This is the fixed part of a drone motor: it stands on the arm, holds the stator and carries the shaft's bearings. Heights are in mm above the arm.

- Arm: 6 mm thick; four M3 x 10 screws come up through it on a 19 mm circle.
- Stator: bore 13.04, glued on, core from 9 to 17. Its windings reach down to 7 and leave 15.2 clear inside.
- Bearings: two 685 (5 x 11 x 5), the lower from 4.4 to 9.4, the upper from 10.9 to 15.9. An O-ring pushes the upper one down; lift pushes the lower one up.
- Under the lower bearing turn a 6.5 washer and a screw head, down to 1.4.
- Three leads leave between two of the screws.

Lift is 24 N, torque 0.32 N m at peak, speed 22,000 rpm, air -10 to +40 C. We build 6,000 a year.

At 22,000 rpm the two bearings must share one axis, and the rotor must run true in the stator. I turn both bearing seats, the land between them and the stator's seat in one chucking. Then the mounting side is faced, milled and tapped.

The stator's bore and the bearings leave a tube wall of only (13 - 11) / 2 = 1 mm, so the material is 7075-T6, black anodised. The bore is plugged for the anodising, so that the bearing seats stay bare: a layer of 0.015 mm would narrow them by 0.010 to 0.015 mm, and their whole tolerance is 0.011.

A 1.5 mm land, 9.5 mm in bore, fills the gap between the bearings. O-ring and lift press both outer rings against it, so the fit needn't carry thrust. It is a transition fit, 11 K6: a bearing may sit anywhere from 0.009 mm tight to 0.010 mm loose. Below the lower seat the bore opens to 11.6 mm: the bearing passes freely, and washer and screw have room to turn.

Outside, the tube steps out to 14 mm below 9 mm height. That ledge sets the stator's height and clears the windings. The foot is a cross with 6 mm wide lobes, which leaves the leads a way out. It is 4 mm thick, just what the screws reach beyond the arm.

CAD program (CadQuery, mm):

```python
"""Motor base."""

import math
import cadquery as cq

M3 = 3
MOTOR_CIRCLE = 19
BASE_T, BASE_HUB_D, BASE_LOBE_D = 4, 16, 6
TUBE_D, TUBE_TOP, LEDGE_D = 13, 17, 14
BEARING_D = 11
BEARING_W = 5
ORING_SQUEEZED = 0.8
SHIM = (5, 7, 0.3)  # picked from 0.1 to 0.6 in steps of 0.05, so that the O-ring's room is 0.8 whatever the bearings' widths
BEARING_SEAT = BEARING_D - 0.004  # the middle of 11 K6; at its tightest and at -10 C it takes under 5 um of the bearing's radial clearance
LAND_D, LAND_H, RELIEF_D, RELIEF_CONE = 9.5, 1.5, 11.6, 0.5  # the lower bearing passes the relief freely; the preload keeps both outer rings on the land
UPPER_BEARING_Z = TUBE_TOP - ORING_SQUEEZED - SHIM[2] - BEARING_W
LOWER_BEARING_Z = UPPER_BEARING_Z - LAND_H - BEARING_W
STATOR_Z = 9
CHAMFER = 0.3


def square(side, y=0):
    return [(a * side / 2, y + b * side / 2) for b in (1, -1) for a in (-1, 1)]


MOTOR_HOLES = square(MOTOR_CIRCLE / math.sqrt(2))


def turned(profile):
    """A solid of revolution about z from (radius, z) points."""
    return cq.Workplane("XZ").polyline(profile).close().revolve(360, (0, 0, 0), (0, 1, 0))


def base_plate():
    plate = cq.Workplane("XY").circle(BASE_HUB_D / 2).extrude(BASE_T)
    for turn in (45, -45):
        plate = plate.union(cq.Workplane("XY").slot2D(MOTOR_CIRCLE + BASE_LOBE_D, BASE_LOBE_D, turn).extrude(BASE_T))
    return (
        plate.edges("|Z")
        .filter(lambda e: abs(math.hypot(e.Center().x, e.Center().y) - BASE_HUB_D / 2) < 0.01 and abs(e.Center().y) > 0.01)
        .fillet(2.2)
    )


seat, land, relief = BEARING_SEAT / 2, LAND_D / 2, RELIEF_D / 2
tube = turned([(relief, 0), (LEDGE_D / 2, 0), (LEDGE_D / 2, STATOR_Z), (TUBE_D / 2, STATOR_Z), (TUBE_D / 2, TUBE_TOP - CHAMFER), (TUBE_D / 2 - CHAMFER, TUBE_TOP), (seat + CHAMFER, TUBE_TOP),
               (seat, TUBE_TOP - CHAMFER), (seat, UPPER_BEARING_Z), (land, UPPER_BEARING_Z), (land, LOWER_BEARING_Z + BEARING_W), (seat, LOWER_BEARING_Z + BEARING_W), (seat, LOWER_BEARING_Z),
               (relief, LOWER_BEARING_Z - RELIEF_CONE)])
base = (
    base_plate()
    .cut(cq.Workplane("XY").circle(TUBE_D / 2).extrude(BASE_T))
    .cut(cq.Workplane("XY").pushPoints(MOTOR_HOLES).circle(M3 / 2).extrude(BASE_T))
    .union(tube)
)

result = base
```
